We need 300 gears a year to drive the hollow reducer that turns a welding robot on its base. Take the end face of the reducer's input as datum: it is 84 mm across, with a 50 mm bore and six M5 threads on a 66 mm circle, and a fixed 45 mm cable tube passes through it. The motor pinion has 22 teeth of module 2 and 20°, its axis 98 mm from the reducer's, toothed from 4 mm below the datum to 20 mm above; the housing leaves 176 mm across and 26 mm above the datum. The gear carries up to 38 N m, reversing, at up to 870 rpm in grease, and wear would show as play at the end of a 1.4 m arm.

A 98 mm centre distance at module 2 makes 98 teeth in all, so the wheel has 76 and measures 156 mm over the tips. The peak tooth force is 38 N m ÷ 0.076 m = 500 N, which a 20 mm face carries easily.

Wear matters more than strength, because play reaches the arm. The wheel is therefore 16MnCr5, turned, hobbed and case-hardened, with its seat ground afterwards.

The face runs from 2 mm below the datum to 18 above, so the pinion overlaps it by 2 mm at each side. The lower 2 mm form an 84 mm recess that centres the wheel on the reducer. Six screws clamp a 9 mm web, and their heads lie in a 9 mm deep recess, below the wheel's top face. The 50 mm bore leaves 2.5 mm round the cable tube.

The model, in CadQuery:

```python
"""Centre wheel, drawn upside down: the end face of the reducer's input lies at z = -30, and what is above it lies toward -z."""

import math
import cadquery as cq

LEAD_IN = 0.6  # chamfer at the mouth of a seat
CLEAR = 5.5  # clearance hole of an M5 screw

RV_50_BORE, RV_50_BACK = 50, -30
MODULE, WHEEL_TEETH = 2, 76
BACKLASH, GEAR_FACE = 0.1, 20
WHEEL_END, WHEEL_PCD = 84, 66  # diameter and circle of six threads for a wheel
WHEEL_Z, WHEEL_WEB = (RV_50_BACK + 2 - GEAR_FACE, RV_50_BACK + 2), RV_50_BACK - 9
WHEEL_R = MODULE * (WHEEL_TEETH + 2) / 2
RECESS_R = WHEEL_END / 2 - 2
WHEEL = [
    (RECESS_R, WHEEL_Z[0] + 0.5),
    (RECESS_R + 0.5, WHEEL_Z[0]),
    (WHEEL_R - 0.8, WHEEL_Z[0]),
    (WHEEL_R, WHEEL_Z[0] + 0.8),
    (WHEEL_R, WHEEL_Z[1] - 0.8),
    (WHEEL_R - 0.8, WHEEL_Z[1]),
    (WHEEL_END / 2 + LEAD_IN, WHEEL_Z[1]),
    (WHEEL_END / 2, WHEEL_Z[1] - LEAD_IN),
    (WHEEL_END / 2, RV_50_BACK),
    (RV_50_BORE / 2, RV_50_BACK),
    (RV_50_BORE / 2, WHEEL_WEB),
    (RECESS_R, WHEEL_WEB),
]


def polar(radius, angle):
    return radius * math.cos(math.radians(angle)), radius * math.sin(math.radians(angle))


def toothed(teeth, low, high):
    """Involute spur teeth of 20 degrees, one of them on +x."""
    pitch = MODULE * teeth / 2
    base, tip, root = pitch * math.cos(math.radians(20)), pitch + MODULE + 0.1, pitch - 1.25 * MODULE

    def flank(r):  # half the tooth's angle at that radius
        def involute(radius):
            a = math.acos(base / radius)
            return math.tan(a) - a
        return math.degrees((math.pi * MODULE / 2 - BACKLASH) / (2 * pitch) + involute(pitch) - involute(r))

    outline = cq.Workplane("XY", origin=(0, 0, low)).moveTo(*polar(root, -flank(root)))
    for k in range(teeth):
        mid = 360 * k / teeth
        up, down = ([polar(r, mid + s * flank(r)) for r in (root, pitch, tip)] for s in (-1, 1))
        if k:
            outline = outline.lineTo(*up[0])
        outline = outline.threePointArc(up[1], up[2]).lineTo(*down[2]).threePointArc(down[1], down[0])
    return outline.close().extrude(high - low)


holes = (
    cq.Workplane("XY", origin=(0, 0, WHEEL_WEB))
    .polarArray(WHEEL_PCD / 2, 0, 360, 6)
    .circle(CLEAR / 2)
    .extrude(10)
)

wheel = (
    cq.Workplane("XZ")
    .polyline(WHEEL)
    .close()
    .revolve(360, (0, 0, 0), (0, 1, 0))
    .intersect(toothed(WHEEL_TEETH, WHEEL_Z[0] - 1, WHEEL_Z[1] + 1))
    .cut(holes)
)

result = wheel
```
